On a robot's shoulder shaft, a slotted bearing nut has to clamp the upper bearing's inner ring, but fixed parts round the shaft are in its way. Design the piece that goes between nut and ring.

Heights are from the bearing's top face.
- Shaft: 45 mm diameter.
- Bearing 6809: the inner ring's end face reaches to 49.2 mm diameter. Outside that lies the seal, 0.3 mm lower.
- A fixed retainer, 3.04 mm thick with a 54.5 mm bore, lies on the outer ring. Four M4 cap screws stand on it at 34.5 mm radius, with heads 7 mm across and 4 mm high.
- Nut: KM9, 65 mm outside. It turns with the shaft.

The nut may press with 10 kN. One per robot, 100 robots a year.

The nut's edge runs at 32.5 mm radius and the screw heads begin at 31 mm, so the nut has to turn above them. The heads end 3.04 + 4 = 7.04 mm over the bearing. A collar 8 mm high leaves just under 1 mm.

It is a plain ring, turned from 6061 tube. The bore is 45.1 mm, which slides on the shaft. The outside is 51 mm, so it turns 1.75 mm clear of the fixed retainer.

That outside is a little larger than the inner ring's face. The overhang runs over the seal, which lies 0.3 mm lower, so nothing rubs. The ring's own face carries the load on about 265 mm², and 10 kN makes 38 MPa there, well within the alloy.

Both outer edges have a 0.3 mm chamfer.

The model, in build123d:

```python
"""Shoulder collar. Lifts the nut over the retainer and its screws."""

from functools import cache
from build123d import *

BEARINGS = {"698": (8, 19, 6), "6001": (12, 28, 8), "6904": (20, 37, 9), "6807": (35, 47, 7), "6809": (45, 58, 7)}
SHOULDER_RETAINER = (54.5, 78, 34.5)
COLLAR_H = 8


@cache
def lathed(*profile):
    """A solid about Z from corners (diameter, z), or (diameter, z, chamfer)."""
    corners, points = [Vector(c[0] / 2, 0, c[1]) for c in profile], []
    for k, (corner, given) in enumerate(zip(corners, profile)):
        near = (corners[k - 1], corners[(k + 1) % len(corners)])
        points += [corner + (other - corner).normalized() * given[2] for other in near] if len(given) > 2 else [corner]
    return Solid.revolve(Face(Wire.make_polygon(points)), 360, Axis.Z)


def turned(*profile, mode=Mode.ADD):
    add(lathed(*profile), mode=mode)


def sleeve_profile(bore, outside, length):
    return (bore, 0), (outside, 0, 0.3), (outside, length, 0.3), (bore, length)


def lathe_piece(*profile):
    with BuildPart() as piece:
        turned(*profile)
    return piece.part


COLLAR_PROFILE = sleeve_profile(BEARINGS["6809"][0] + 0.1, SHOULDER_RETAINER[0] - 3.5, COLLAR_H)

result = lathe_piece(*COLLAR_PROFILE)
```
